- Fixes a tall guard post to the steel deck of an indoor vehicle.
- Datum: the post's outer front corner; x rearward, d inward across the vehicle.
- The post is a folded channel of 5 mm steel, 1,654 mm high, and this piece fits inside its lower end. Its web lies along the outside; its flanges reach d = 80. Inside, near the deck, it is free from x = 5 to 220 mm, with 5 mm bend radii.
- Threads M8 in the 8 mm deck, as (x, d): (40, 40), (90, 40), (40, 108), (180, 108).
- Cables rise through a 40 mm hole in the deck at (150, 45).
- Load: a person pushes the post's top with 300 N, inward or outward.
- The post must come off for repairs.
- 12 a year.

A push of 300 N at the top is 300 × 1.654 = 496 N m at the deck, on a channel only 80 mm deep. The foot therefore runs on to d = 130, 50 mm past the flanges. That spreads the load, and two of the screws stand in the open.

When the post is pushed inward, it tips about that inner edge and pulls 2.6 kN on each outer screw. The edge presses down with 6.5 kN, 50 mm from the flanges. In 12 mm plate, 215 mm wide, that gives 63 MPa, well under S235's yield.

The piece is laser-cut and welded inside the channel. Its 8 mm corners clear the bends. The four screw holes are 9 mm, for some play against the deck's threads, and a 40 mm hole continues the cable way. With both sides plain, one part serves left and right, turned over.

The model, in FreeCAD:

```python
"""Post foot. x is the brief's; y runs outward from the vehicle's middle, so d = 570 - y."""

import FreeCAD as App
import Part
from FreeCAD import Vector

CLEAR = {3: 3.4, 4: 4.5, 5: 5.5, 6: 6.6, 8: 9, 10: 11, 12: 13.5, 16: 17.5, 20: 22}
HALF_W = 570
DECK = 546
POST_D = 40
TOP = 2200
POST = dict(foot=226, top=120, t=5, high=TOP - DECK)
POST_BOLTS, POST_PORT, POST_FOOT_T = [(40, 530), (90, 530), (40, 462), (180, 462)], (150, 525), 12  # x from the front


def pierce(shape, points, d):
    return shape.cut([Part.makeCylinder(d / 2, POST_FOOT_T + 2, Vector(x, y, -1)) for x, y in points])


def post_width(z):
    return POST["foot"] + (POST["top"] - POST["foot"]) * z / POST["high"]


x0, x1, y1 = POST["t"], post_width(POST_FOOT_T) - POST["t"] - 0.1, HALF_W - POST["t"]
plate = Part.makeBox(x1 - x0, y1 - 440, POST_FOOT_T, Vector(x0, 440, 0))
corners = [e for e in plate.Edges if abs(e.CenterOfMass.z - POST_FOOT_T / 2) < 1e-6]
plate = plate.makeFillet(8, corners)
plate = pierce(plate, POST_BOLTS, CLEAR[8])
plate = pierce(plate, [POST_PORT], POST_D)

result = plate
Part.show(result)
```
